Wanted: the tongue that keeps a drone's removable wing, or its winglet, from sliding off. One end is bonded for good into the removable piece. The other enters a socket and is held there by an M3 screw.

Positions in mm from the inner face of the socket's rib, outward positive:
- the socket is 12.4 wide and 2.3 high, and ends at -17.5; its screw stands at -10
- the pocket in the wing or winglet is 12.2 wide and 2.1 high, and ends at +21.4; it begins at +4.4 in the wing and +3.3 in the winglet

The worst pull is a wing of 0.56 kg thrown outward at 20 g as the parachute opens, which is 110 N. It is handled often, outdoors. 240 a year, the same piece in all places.

A flat strip is enough, laser-cut from 1.9 mm aluminium 6061-T6. It is 12 mm wide and 38 long, from -17 to +21, so it clears the end of both pockets by about 0.4 mm and the parts can always close.

The screw's hole is 3.4 mm. Beside it (12 - 3.4) x 1.9 = 16 mm² of metal remains, and 110 N gives 7 MPa. Strength doesn't set the thickness: the pockets do.

Glue grips smooth metal poorly, so two 3 mm holes in the bonded end let it run through and form plugs. The corners have a 3 mm radius, which helps the tab into its socket. Tumbling takes off the burrs. The surface stays bare, since 6061 stands wet and handling well.

The part in CadQuery (millimetres):

```python
"""Lock tab. Bonded into a wing or winglet, with holes that key the glue; x runs outboard, and its zero lies 3 mm outboard of the inner face of the socket's rib."""

import cadquery as cq

LOCK_T, LOCK_W, LOCK_OUT, LOCK_IN, LOCK_HOLE = 1.9, 12, 20, 18, 13  # thickness, width; from x = 0: reach toward the socket and into the pocket, distance of the screw hole
M3_CLEAR = 3.4

result = (
    cq.Workplane("XY")
    .box(LOCK_IN + LOCK_OUT, LOCK_W, LOCK_T)
    .translate(((LOCK_IN - LOCK_OUT) / 2, 0, 0))
    .edges("|Z")
    .fillet(3)
    .cut(cq.Workplane("XY").center(-LOCK_HOLE, 0).circle(M3_CLEAR / 2).extrude(LOCK_T, both=True))
    .cut(cq.Workplane("XY").pushPoints([(7, 0), (13, 0)]).circle(3 / 2).extrude(LOCK_T, both=True))
)
```
